We need the sheet for the stator stack of a small six-pole motor. Sixty-four sheets make a stack 32 mm long, so 96,000 are needed a year. The stack is bonded into a 22 H7 bore, and a rotor of 11.4 mm turns inside it at up to 6,000 rpm. There are nine teeth. Each carries 34 turns of 0.25 mm wire, laid by a needle 0.8 mm thick that must pass between neighbouring tooth tips. Peak flux in a tooth is 91 µWb. With the axis as datum and 0° on a tooth's middle, the end insulators have pegs of 0.7 mm at radius 10.05 mm, at 80°, 200° and 320°. Peak torque on the whole stack is 0.15 N m.

Sixty-four sheets in 32 mm makes each 0.5 mm thick. Six poles at 6,000 rpm give 300 Hz, so I use electrical steel, M400-50A. At 96,000 a year a progressive die is the obvious process.

The teeth are 1.8 mm wide: 91 µWb over 1.8 x 32 mm is 1.58 T. The yoke carries half a tooth's flux, so it needs 0.9 mm, and it has 1.0 mm at its thinnest, behind the middle of each slot. The 12 mm bore leaves a 0.3 mm air gap. The outside is 21.96 mm, which leaves a film of 0.02 mm all round for the bond.

Slot mouths are 1.1 mm wide, so the needle has 0.15 mm on each side. Inside slot corners have R0.3. The three peg holes are 0.8 mm and sit where a tooth meets the yoke, where there is most metal round them.

CAD program (build123d, mm):

```python
"""Stator lamination."""

import math
from build123d import *

TEETH = 9
SHEET_T = 0.5
STACK_OD, STACK_ID = 21.96, 12
TOOTH_W, SHOE_U, YOKE_U, SLOT_MOUTH, SLOT_R = 1.8, 6.55, 9.4, 1.1, 0.3  # _U: along a tooth, from the axis
PEG_CIRCLE_R = 10.05
PEG_HOLE_D = 0.8
PEG_ANGLE = 80
HALF_PITCH = math.radians(180 / TEETH)


def turned(x, y, degrees):
    """A point turned about the axis."""
    c, s = math.cos(math.radians(degrees)), math.sin(math.radians(degrees))
    return x * c - y * s, x * s + y * c


def rounded_outline(corners):
    """A sketch from (x, y) or (x, y, radius) corners."""
    with BuildSketch(mode=Mode.PRIVATE) as outline:
        Polygon(*[c[:2] for c in corners], align=None)
        for x, y, r in (c for c in corners if len(c) == 3):
            fillet(outline.vertices().sort_by_distance((x, y, 0))[0], r)
    return outline.sketch


def mirrored_slot(half):
    """Both flanks of a slot that lies along +X, from corners given along and across the tooth beside it."""
    lower = [(*turned(u, v, -180 / TEETH), *r) for u, v, *r in half]
    return lower + [(x, -y, *r) for x, y, *r in reversed(lower) if abs(y) > 1e-6]


def flank_v(u, gap):
    """Where the flank of a gap down the slot's middle lies across a tooth."""
    return u * math.tan(HALF_PITCH) - gap / 2 / math.cos(HALF_PITCH)


def slot_corners(inset=0.0):
    """A slot from inside the bore to the yoke, counter-clockwise."""
    shoe, flank, yoke, r = SHOE_U + inset, TOOTH_W / 2 + inset, YOKE_U - inset, SLOT_R - inset
    return mirrored_slot([(5, flank_v(5, SLOT_MOUTH)), (shoe, flank_v(shoe, SLOT_MOUTH)), (shoe, flank, r), (yoke, flank, r), (yoke, yoke * math.tan(HALF_PITCH), r)])


PEG_SPOTS = [turned(PEG_CIRCLE_R, 0, PEG_ANGLE + 120 * k) for k in range(3)]

with BuildPart() as lamination:
    with BuildSketch():
        Circle(STACK_OD / 2)
        Circle(STACK_ID / 2, mode=Mode.SUBTRACT)
        with PolarLocations(0, TEETH, start_angle=180 / TEETH):
            add(rounded_outline(slot_corners()), mode=Mode.SUBTRACT)
        with Locations(*PEG_SPOTS):
            Circle(PEG_HOLE_D / 2, mode=Mode.SUBTRACT)
    extrude(amount=SHEET_T)

result = lamination.part
```
